One pinion has to serve all five motors of a flying toy car, so we need 500,000 a year.

Distances run from the motor's face along its shaft. The shaft is 1 mm across and 5 mm long, with a straight knurl of 1.08 mm from 1.5 to 4.5 mm.

On four motors it drives an acetal wheel with 56 teeth at 9.75 mm centres, whose teeth lie between 2.0 and 4.4 mm. On the fifth it drives an acetal wheel with 36 teeth at 6.75 mm centres, between 1.2 and 3.6 mm. Both wheels have module 0.3, 20° and a profile shift of −0.35.

Peak torque is 1.5 mN m, and speed reaches about 37,000 rpm. It is pressed on once and must not slip. Grease is light and the air is that of a room.

Both centre distances give the same answer: 2 × 9.75 / 0.3 − 56 = 9 teeth, and 2 × 6.75 / 0.3 − 36 = 9. So one pinion does fit both places.

Nine teeth would be badly undercut at 20°. A shift of +0.35 thickens their roots and balances the wheels' −0.35. The tips are cut back a little, to 3.45 mm across.

The length is 4 mm. With its end flush with the shaft's, it spans 1 to 5 mm from the motor and covers both wheels.

I mould it in PA6, since nylon runs better on acetal than acetal on itself. The tooth force is 1.5 / 1.35 = 1.1 N.

The bore is 0.99 mm, so the shaft fits tightly and the knurl bites into the plastic. About 0.6 mm remains between bore and tooth root. A 0.15 mm chamfer at one end guides the shaft in.

CAD program (CadQuery, mm):

```python
"""Pinion. z = 0 is the end flush with the shaft's tip, 5 mm from the motor's face, and z runs toward the motor. The chamfered end, at z = 4, faces the motor."""

import math
import cadquery as cq

MODULE, SHIFT, BACKLASH = 0.3, 0.35, 0.04
PINION_TEETH = 9
PINION_L = 4
MOTOR_SHAFT_D = 1


def teeth(count):
    """An involute spur gear with a tooth on +x. Pinions are shifted out, with their tips shortened."""
    pressure, pitch = math.radians(20), MODULE * count / 2
    base, root, tip = pitch * math.cos(pressure), pitch + MODULE * (SHIFT - 1.2), pitch + MODULE * min(SHIFT + 1, 1.25)

    def involute(a):
        return math.tan(a) - a

    def half(r):
        thickness = MODULE * (math.pi / 2 + 2 * SHIFT * math.tan(pressure)) - BACKLASH
        return thickness / (2 * pitch) + involute(pressure) - involute(math.acos(min(base / r, 1)))

    def at(r, k, side):
        angle = 2 * math.pi * k / count + side * half(r)
        return r * math.cos(angle), r * math.sin(angle)

    middle = (base + tip) / 2
    outline = cq.Workplane("XY").moveTo(*at(root, 0, -1))
    for k in range(count):
        if k > 0:
            outline = outline.lineTo(*at(root, k, -1))
        outline = (
            outline.lineTo(*at(base, k, -1))
            .threePointArc(at(middle, k, -1), at(tip, k, -1))
            .lineTo(*at(tip, k, 1))
            .threePointArc(at(middle, k, 1), at(base, k, 1))
            .lineTo(*at(root, k, 1))
        )
    return outline.close()


bore_d, lead = MOTOR_SHAFT_D - 0.01, 0.15

result = (
    teeth(PINION_TEETH)
    .extrude(PINION_L)
    .faces(">Z")
    .workplane(origin=(0, 0, PINION_L))
    .cskHole(bore_d, bore_d + 2 * lead, 90)
)
```
